On a drum screen's base, a shelf takes the push of a geared motor's torque arm: up to 4 kN up or down, 225 mm out from the web of a welded H-beam. This part ties the shelf to the beam's lower flange. From the corner of web and flange, the flange runs out 95 mm and the shelf's underside lies 28 mm above it; the shelf is 20 mm thick, 200 mm wide and reaches 280 mm out. A fillet weld runs along that corner. Each shelf has two of these parts, one under each side edge, and 80 are needed a year. The site is damp and dusty.

Without a tie, the whole 4 kN x 225 mm = 0.9 kN m would bend the beam's web. A rib that runs the full 95 mm to the flange's edge moves the shelf's root out there, where the lever is 130 mm and the moment 0.52 kN m. In the 200 x 20 mm shelf that is about 39 MPa.

The rib is a 95 x 28 mm rectangle of 10 mm mild steel, laser cut, welded in and painted with the base. It fills the gap exactly, so both long edges can be welded. The corner that meets web and flange is cut off by 12 mm to pass over the weld already there.

The part in FreeCAD (millimetres):

```python
"""Shelf rib. Ties a shelf to the flange below it; x runs away from the web."""

import FreeCAD as App
import Part
from FreeCAD import Vector

BEAM_W = 200
FLANGE_T = 12
WEB_T = 10
SHELF_T = 20
SHELF_Z = 60
STIFFENER_T, SNIPE = 10, 12  # the rib's thickness, and the corner cut off over the weld
OUTSTAND = (BEAM_W - WEB_T) / 2
HEIGHT = SHELF_Z - SHELF_T - FLANGE_T

profile = Part.makePolygon([
    Vector(SNIPE, 0, 0),
    Vector(OUTSTAND, 0, 0),
    Vector(OUTSTAND, HEIGHT, 0),
    Vector(0, HEIGHT, 0),
    Vector(0, SNIPE, 0),
    Vector(SNIPE, 0, 0),
])
result = Part.Face(profile).extrude(Vector(0, 0, STIFFENER_T))

Part.show(result)
```
